Needed: a means of adjusting how hard a pump's shoe squeezes its hose.

- It lies between a rotor's flat, 52 mm long and 56 mm wide across the rotor, and the shoe's flat base. The shoe is 58 mm wide, centred on the rotor.
- Two M10 bolts pass through at mid-width, 30 mm apart.
- Adjustment runs from 0 to 2 mm in steps of half a millimetre.
- A fitter must be able to take out a step from the front with the bolts slackened but still in place. There is 9 mm between the rotor's front face and the cover, less 2 mm where post heads stand inside it.
- The shoe presses with up to 7 kN.
- It lies in glycerine.
- Each pump has two shoes, and 300 pumps are built a year.

Half-millimetre steps suggest stock sheet: 0.5 mm stainless 304, four to a shoe, which won't rust in the bath. Laser cutting needs no die, and tumbling takes off the burr that would upset the thickness.

The bolts stay in, so their holes become 11 mm slots, open at the rear edge and ending round the bolts at mid-width. The shim then pulls straight out to the front. To give fingers or pliers a hold, it is 60 mm wide and stands 4 mm proud of the rotor, 3 mm proud of the shoe. That leaves 3 mm to the post heads.

With the slots taken off, about 2,200 mm² carries the 7 kN, or 3.2 MPa.

CAD program (CadQuery, mm):

```python
"""Shim. Slotted to the rear: with the shoe's bolts slackened it is drawn out by its front edge, which stands proud."""

import cadquery as cq

CLEARANCE = {8: 9, 10: 11, 12: 14}
ROTOR_W = 56
SHOE_BOLT_PITCH = 30
SHIM_T = 0.5
SHIM_L = 52
SHIM_GRIP = 4
SHOE_BOLT_YS = (-SHOE_BOLT_PITCH / 2, SHOE_BOLT_PITCH / 2)

slots = (
    cq.Workplane("XY")
    .pushPoints([(-ROTOR_W / 2, y) for y in SHOE_BOLT_YS])
    .slot2D(ROTOR_W + CLEARANCE[10], CLEARANCE[10])
    .extrude(SHIM_T)
)

shim = (
    cq.Workplane("XY", origin=(SHIM_GRIP / 2, 0, 0))
    .box(ROTOR_W + SHIM_GRIP, SHIM_L, SHIM_T, centered=(True, True, False))
    .edges("|Z")
    .fillet(2)
    .cut(slots)
)

result = shim
```
